A crane cab's sliding door stands on two glides, one at each end of its lower edge. 300 a year.

- The door weighs about 22 kg with glass and fittings, and slides 560 mm.
- The steel rail below is painted, 36 mm wide between the cab's wall and a lip. The glide's centre line is 14 mm from the wall.
- The door's foot is a 3 mm flange, 10 mm above the rail.
- At each end of travel a screw head, 6.4 mm high, stands on the glide's centre line. The glide must strike it before the door does.
- The door is put together with M6 × 12 screws throughout.

Dust and grit collect in the rail, and nobody will oil it. Glides should be easy to change.

Sliding dry on painted steel calls for a plastic that is slippery and does not swell in the wet. Acetal is both. At 300 a year a mould would not pay, so the glide is cut from plate, drilled and tapped.

It is 50 × 24 × 10 mm. The 10 mm fills the space under the door, and the 24 mm width leaves 2 mm to the wall. 220 N on two glides is about 0.1 MPa, so wear will come from grit rather than load.

The end face is taller than the stop's screw head, so plastic meets steel when the door is thrown open. The corners have a 2 mm radius.

Two M6 threads, 26 mm apart, take screws from above, so no heads lie in the sliding face. The screws reach 9 mm into the glide. After 1 mm of wear it has to be changed, or they will scratch the rail.

The model, in FreeCAD:

```python
"""Door glide."""

import FreeCAD as App
import Part
from FreeCAD import Vector

GLIDE = (50, 24, 10)
GLIDE_PITCH = 26

length, width, height = GLIDE
body = Part.makeBox(length, width, height, Vector(-length / 2, -width / 2, -height))
upright = [
    e for e in body.Edges
    if abs(e.Vertexes[0].Z - e.Vertexes[-1].Z) > height / 2
]
body = body.makeFillet(2, upright)

holes = [
    Part.makeCylinder(6 / 2, height, Vector(x, 0, -height))
    for x in (-GLIDE_PITCH / 2, GLIDE_PITCH / 2)
]
result = body.cut(holes)
Part.show(result)
```
